A food-plant robot cell has a rectangular frame of 50 mm square tubes, with a small arm hanging from its roof. This part is the roof's long edge above a pair of doors.

- It fits between two crosswise tubes whose faces are 1205 mm apart, flush with them above and below.
- Two more 50 mm tubes butt against its inner side, centred 860 and 965 mm from its front end. Together they bring at most 300 N down onto it. It may sag 0.5 mm.
- Two door switches with holding magnets hang from its underside, on the centreline. Each has two M4 screws: at 505 and 575 mm, and at 630 and 700 mm from the front end.
- It is wiped with wet cloths daily, and no water may collect inside.
- 25 a year.

The neighbours are 50 mm square, so the same section lets every joint be welded all round with flush faces. I take 304 tube with a 3 mm wall, sawn to 1205 mm. On pinned ends with the whole load at mid-span it sags 300 × 1205³/(48 × 193,000 × 198,000) = 0.29 mm, inside the 0.5 mm allowed.

A 3 mm wall gives an M4 screw only four turns of thread, too few for switches that are pulled each time a door opens. The underside therefore gets four 6 mm holes for closed-end rivet nuts, which also keep water out of the tube. Each hole is countersunk to 8 mm so that the nut's head sits flush and the switch lies flat. The holes go through the lower wall only. They are drilled through a template after welding, because the heat shifts the tube.

CAD program (CadQuery, mm):

```python
"""Top near rail. z runs along it from its front end, y points up."""

import cadquery as cq

LENGTH = 1305
TUBE, TUBE_WALL, TUBE_R = 50, 3, 5
MID = TUBE / 2
SWITCH_X = 590
SWITCH_PITCH = 70
RIVET_HOLE = 6
RIVET_SINK = 1
BOTH = (-1, 1)

LONG = LENGTH - 2 * TUBE
SWITCH_SEATS = [(0, x - TUBE + k * SWITCH_PITCH / 2) for x in (SWITCH_X, LENGTH - SWITCH_X) for k in BOTH]


def square_bar(size, length, r):
    """A bar along z with rounded corners."""
    return cq.Workplane("XY").rect(size, size).extrude(length).edges("|Z").fillet(r)


tube = square_bar(TUBE, LONG, TUBE_R).cut(square_bar(TUBE - 2 * TUBE_WALL, LONG, TUBE_R - TUBE_WALL))

# Countersunk holes for rivet nuts, through one wall.
result = (
    tube.copyWorkplane(cq.Workplane("XZ", origin=(0, -MID, 0)))
    .pushPoints(SWITCH_SEATS)
    .cskHole(RIVET_HOLE, RIVET_HOLE + 2 * RIVET_SINK, 90, depth=TUBE_WALL + 1)
)
```
